Hot electrodes in our ion gauge slowly evaporate metal. We want a screen between them and the ceramic feedthroughs, to catch most of it before it coats the ceramic and lets current leak.

The screen hangs from the flat vacuum face of a 304L header, inside a 22.9 mm bore. Take that face and the bore's axis as datum. Seven 1.0 mm pins come down from it at (0, 0), (±5.56, 0) and (±3, ±7.24) mm; the screen is slid over their free ends. They stand at up to 180 V and the header is earthed, so nothing may touch them. The electrodes' upper ends begin 5.3 mm below the face.

The only load is the screen's own weight and handling. It lives in high vacuum and is baked at 200 °C with the tube. Quantity: 2,000 a year.

This is a light screen on two legs, so I laser cut it from 0.3 mm 304L sheet and bend it. The header is the same steel, and the leg ends weld straight to its face.

The legs are 3.5 mm high, which leaves 1.8 mm between the screen and the electrodes' ends. The floor is 21 mm long, and its round ends stay 0.95 mm clear of the bore. Each pin passes a 2.4 mm hole with 0.7 mm of gap, so the opening round it is a narrow ring. The least metal between two holes is 3.16 mm, ample for cutting thin sheet.

Two flats, 16.4 mm apart, leave the 4 mm wide legs standing out as free tabs. Their bends start 9.4 mm from the axis, 1.2 mm beyond the flats, so the floor beside them is not dragged into the bend. The hole pattern is the same after half a turn, so the shield fits either way round.

The part in build123d (millimetres):

```python
"""Base shield. Z = 0 is the underside of its floor; the header's face, the brief's datum, lies at Z = LEG_H."""

from build123d import *

PIN_D = 1
WIRE, FOIL, FOIL_R, SET_DOWN = 0.2, 0.3, 0.5, 0.02  # resistance-welded wires sink into each other by SET_DOWN
GRID_D = 8
POST_D = 1
POST_X = (GRID_D + WIRE + POST_D) / 2 - SET_DOWN
GRID_PIN_X = POST_X + (POST_D + PIN_D) / 2 - SET_DOWN
FILAMENT_D = 0.125
FILAMENT_GAP = 2.5
FILAMENT_SPAN = 6
FILAMENT_Y = GRID_D / 2 + WIRE + FILAMENT_GAP
BESIDE_PIN = (PIN_D + FILAMENT_D) / 2 - SET_DOWN
PINS = [(0, 0), (-GRID_PIN_X, 0), (GRID_PIN_X, 0)] + [  # collector, grid, front filament, rear filament
    (i * FILAMENT_SPAN / 2, j * (FILAMENT_Y + BESIDE_PIN)) for j in (-1, 1) for i in (-1, 1)]
SHIELD_D, SHIELD_W, SHIELD_HOLE = 21, 16.4, 2.4
LEG_SPAN, LEG_W, LEG_H = 20.4, 4, 3.5


def foil_legs(span, width, height):
    """Two legs bent up from foil, span apart outside."""
    with BuildPart() as legs:
        with BuildSketch(Plane.XZ):
            with Locations((0, height)):
                RectangleRounded(span, 2 * height, FOIL_R + FOIL)
                RectangleRounded(span - 2 * FOIL, 2 * (height - FOIL), FOIL_R, mode=Mode.SUBTRACT)
            Rectangle(2 * span, 2 * height, mode=Mode.INTERSECT)
            Rectangle(span - 2 * (FOIL_R + FOIL), height, mode=Mode.SUBTRACT)
        extrude(amount=width / 2, both=True)
    return legs.part


def shield_floor(span):
    """The flat part of the base shield, as long as span over its legs."""
    with BuildSketch() as floor:
        Circle(SHIELD_D / 2)
        Rectangle(SHIELD_W, 2 * SHIELD_D, mode=Mode.INTERSECT)
        Rectangle(span, LEG_W)
        with Locations(PINS):
            Circle(SHIELD_HOLE / 2, mode=Mode.SUBTRACT)
    return floor.sketch


with BuildPart() as shield:
    extrude(shield_floor(LEG_SPAN - 2 * (FOIL_R + FOIL)), amount=FOIL)
    add(foil_legs(LEG_SPAN, LEG_W, LEG_H))

result = shield.part
```
